- Straight guide for the plate carrier of a bench washer. Carriers are lifted off it by hand.
- Datum: axis of the rear post; y forward.
- Three posts carry it from below at y 0, 172 and 303 mm, with 6 mm tops and M2.5 threads.
- Driver: acetal, closed 8.06 mm bore, 28 mm long, slides between the first two posts. It is pulled with 29 N, 33 mm off the bar's axis.
- Carrier: groove open downward, 8.1 mm wide; its flat PTFE roof rests on the bar's crown. It covers y 33–188 mm at the rear end of travel and 171–326 mm at the front.
- Room: y -13 to 329 mm.
- Carrier with a full plate: about 7 N.
- Buffer drips on it, and it is wiped with ethanol.
- 1,000 a year.

An open groove can be lifted off only if nothing stands above the bar, so the bar is held from below and its crown stays clear. It is stainless 303, turned and then ground to 8 mm. The driver has only 0.06 mm of play, and an uneven bar would make it bind.

At each post a 2.7 mm hole goes through, with a 4.8 mm counterbore 3.5 mm deep. The head of an M2.5 cap screw is 2.5 mm high, so it ends 1 mm below the crown and the PTFE slides over it.

The longest span is 172 mm. 7 N in its middle bends the bar by 7 x 172³ / (48 x 193,000 x 201) = 0.02 mm, far less than a carrier would notice.

The bar is 332 mm long. It runs 7 mm past the rear post and 22 mm past the front one, so the carrier is supported almost to its front edge at the end of travel. Chamfers of 0.5 mm help it into the driver's bore.

The part in CadQuery (millimetres):

```python
"""Guide bar. Its rear end lies at z = 0, 7 mm behind the rear post's axis; z points forward and -y up.
BAR_Y, DRIVER_Y and POSTS are measured from the washer's rear face, 37 mm behind that axis."""

import cadquery as cq

BAR_D = 8
BAR_Y = (30, 362)
DRIVER_Y = 192
DRIVER_L = 28
STROKE = 138
NECK_D = 6
POSTS = [DRIVER_Y - STROKE - (DRIVER_L + NECK_D) / 2, DRIVER_Y + (DRIVER_L + NECK_D) / 2, 340]

length = BAR_Y[1] - BAR_Y[0]
posts = [(0, y - BAR_Y[0]) for y in POSTS]

bar = cq.Workplane("XY").circle(BAR_D / 2).extrude(length).faces("<Z or >Z").edges().chamfer(0.5)
holes = cq.Workplane("XZ").pushPoints(posts).circle(2.7 / 2).extrude(5, both=True)
counterbores = cq.Workplane("XZ", origin=(0, -0.5, 0)).pushPoints(posts).circle(4.8 / 2).extrude(4.5)

result = bar.cut(holes).cut(counterbores)
```
